- This wheel is the last reduction in a small cart's transaxle. It turns the differential.
- Pinion: 18 teeth, module 1.25, 20° pressure angle, hardened. Shaft centres are 63.75 mm apart.
- From the differential's mid-plane, the pinion's teeth span −19 to 0 mm.
- Differential: body 55.96 mm across; a flange 86 across and 6 thick, its face at −2 mm. Six 6.6 mm holes on a 72 mm circle take M6 × 16 screws from the flange side.
- The case leaves a round room 113 mm across.
- Torque: 61 N·m driving, 69 N·m when the brake stops the cart. Speed 138 rpm, both directions, in grease.
- 200 a year.

The centre distance leaves 84 teeth: 2 × 63.75 / 1.25 − 18. The tip circle is 107.5 mm, which clears the case by 2.75 mm all round.

At 69 N·m the tooth force is 69 / 0.0525 m = 1,314 N. On a 14 mm face that gives 1,314 / (14 × 1.25 × 0.436) = 172 MPa at the root. Quenched and tempered 42CrMo4 carries this without hardening after cutting.

The flanks need more. With 190 for steel on steel, 2.49 for the pressure angle and 0.88 for the teeth that share the load, their contact stress is 190 × 2.49 × 0.88 × √(1,314 / (14 × 22.5) × 102 / 84) = 937 MPa when braking, and 881 MPa at 61 N·m. As cut, this steel stands about 750 MPa in long use, so the teeth would pit. They must be hobbed and then gas-nitrided 0.2 mm deep, with the M6 threads masked; that raises the limit to about 1,000 MPa. Each tooth is 0.08 mm thinner than half the pitch, for backlash.

The blank is turned with a 56 mm bore that centres on the differential, with 0.5 mm lead-ins at both ends. Six M6 threads go right through, which lets the tap run out; the screws engage 10 mm. Between bore and thread 5 mm of steel remains. The finished wheel is blackened.

The part in FreeCAD (millimetres):

```python
"""Final gear. z = 0 is its free face, at -16 from the differential's mid-plane; z = 14 lies on the differential's flange, at -2."""

import math
import FreeCAD as App
import Part
from FreeCAD import Vector

LEAD_IN = 0.5
MODULE_2 = 1.25
FINAL_TEETH = 84
BACKLASH = 0.08
FINAL_WIDTH = 14
DIFF_D = 56
DIFF_PCD = 72
DIFF_SCREWS = 6


def holes(places, d, depth):
    return [Part.makeCylinder(d / 2, depth, Vector(*place)) for place in places]


def on_circle(pcd, count, first=45):
    turns = [math.radians(first + 360 * k / count) for k in range(count)]
    return [(pcd / 2 * math.cos(a), pcd / 2 * math.sin(a)) for a in turns]


def gear(module, teeth, z0, z1):
    """Involute spur teeth, 20 degrees, with one tooth on x."""
    pitch_r, pressure = module * teeth / 2, math.radians(20)
    base, tip, root = pitch_r * math.cos(pressure), pitch_r + module, pitch_r - 1.25 * module
    involute = lambda a: math.tan(a) - a
    half = lambda r: (math.pi * module / 2 - BACKLASH) / (2 * pitch_r) + involute(pressure) - involute(math.acos(min(base / r, 1)))
    point = lambda r, a: Vector(r * math.cos(a), r * math.sin(a), z0)
    foot, step = max(base, root + 0.25 * module), 2 * math.pi / teeth
    middle, heel = (foot + tip) / 2, half(foot) + 0.2 * module / root
    edges = []
    for turn in (k * step for k in range(teeth)):
        edges.append(Part.LineSegment(point(root, turn - heel), point(foot, turn - half(foot))).toShape())
        edges.append(Part.Arc(*[point(r, turn - half(r)) for r in (foot, middle, tip)]).toShape())
        edges.append(Part.Arc(*[point(tip, turn + s * half(tip)) for s in (-1, 0, 1)]).toShape())
        edges.append(Part.Arc(*[point(r, turn + half(r)) for r in (tip, middle, foot)]).toShape())
        edges.append(Part.LineSegment(point(foot, turn + half(foot)), point(root, turn + heel)).toShape())
        edges.append(Part.LineSegment(point(root, turn + heel), point(root, turn + step - heel)).toShape())
    return Part.Face(Part.Wire(edges)).extrude(Vector(0, 0, z1 - z0))


def bored(d, width):
    """A bore with a lead-in at each end."""
    r = d / 2
    return [
        Part.makeCylinder(r, width),
        Part.makeCone(r + LEAD_IN, r, LEAD_IN),
        Part.makeCone(r, r + LEAD_IN, LEAD_IN, Vector(0, 0, width - LEAD_IN)),
    ]


wheel = gear(MODULE_2, FINAL_TEETH, 0, FINAL_WIDTH)
for tool in bored(DIFF_D, FINAL_WIDTH):
    wheel = wheel.cut(tool)
wheel = wheel.cut(holes([(x, y, 0) for x, y in on_circle(DIFF_PCD, DIFF_SCREWS, 0)], 6, FINAL_WIDTH))

result = wheel
Part.show(result)
```
